Inside a robot's hollow column, a steel counterweight runs up and down at 0.5 m/s beside eight loose lines. Keep them apart.

The lines are 13, 10, 8, 7, 7, 7, 7 and 6.5 mm thick and climb the right-hand wall. Measure from that wall's inner face and from the back wall's inner face. The weight's nearest corner is notched: its faces there lie 54 mm from the right wall and 97.5 mm from the back wall, and at least 8 mm must stay free.

Protection is needed from 1,220 to 3,120 mm above the floor; a guard covers what lies below. Six lines leave through a 66 mm hole in the right wall, 46 mm from the back wall and 2,215 mm up. The other two go on to the top. The column is closed and dry, and the lines are drawn in after it is built.

The wall can serve as the fourth side, so this is an open channel with its edges against the wall. It is laser cut from 3.04 mm S235 sheet, folded twice and welded in place before the lines are drawn in from the end.

Outside it measures 83 by 44 mm. Set with its middle 46 mm from the back wall, it covers the 66 mm outlet and stays 10 mm from both faces of the weight's notch. Inside are 77 by 41 mm, enough to lay the six lines that leave side by side, 45.5 mm in all, and the other two in a second layer.

The length is 1,900 mm, the whole height to be guarded, in one piece without a joint that could catch a cable. The bends have an inside radius of 4.6 mm. There are no holes: the outlet is in the wall, under the channel.

The model, in OpenSCAD:

```openscad
// Cable duct. Keeps the cables in the mast clear of the counterweight.
//
// It is drawn lying down: y runs up the mast from the duct's lower end, 1,220 above the floor,
// z = 0 is the right wall's inner face, and x = 0 is the duct's middle, 46 from the back wall.

$fn = 96;

T3 = 3.04;
DUCT_W = 80;  // between the middles of the side walls
DUCT_H = 44;
DUCT_LENGTH = 1900;
eps = 0.01;

// An upright section with its two upper corners rounded.
module arch(width, height, radius, bottom = 0) {
    hull() {
        translate([-width / 2, bottom])
            square([width, height - radius - bottom]);
        for (side = [-1, 1])
            translate([side * (width / 2 - radius), height - radius])
                circle(r = radius);
    }
}

// The section of the folded sheet; the inside radius is one and a half thicknesses.
module folded(width, height, thickness) {
    difference() {
        arch(width + thickness, height, 2.5 * thickness);
        arch(width - thickness, height - thickness, 1.5 * thickness, bottom = -eps);
    }
}

translate([0, DUCT_LENGTH, 0])
    rotate([90, 0, 0])
        linear_extrude(height = DUCT_LENGTH)
            folded(DUCT_W, DUCT_H, T3);
```
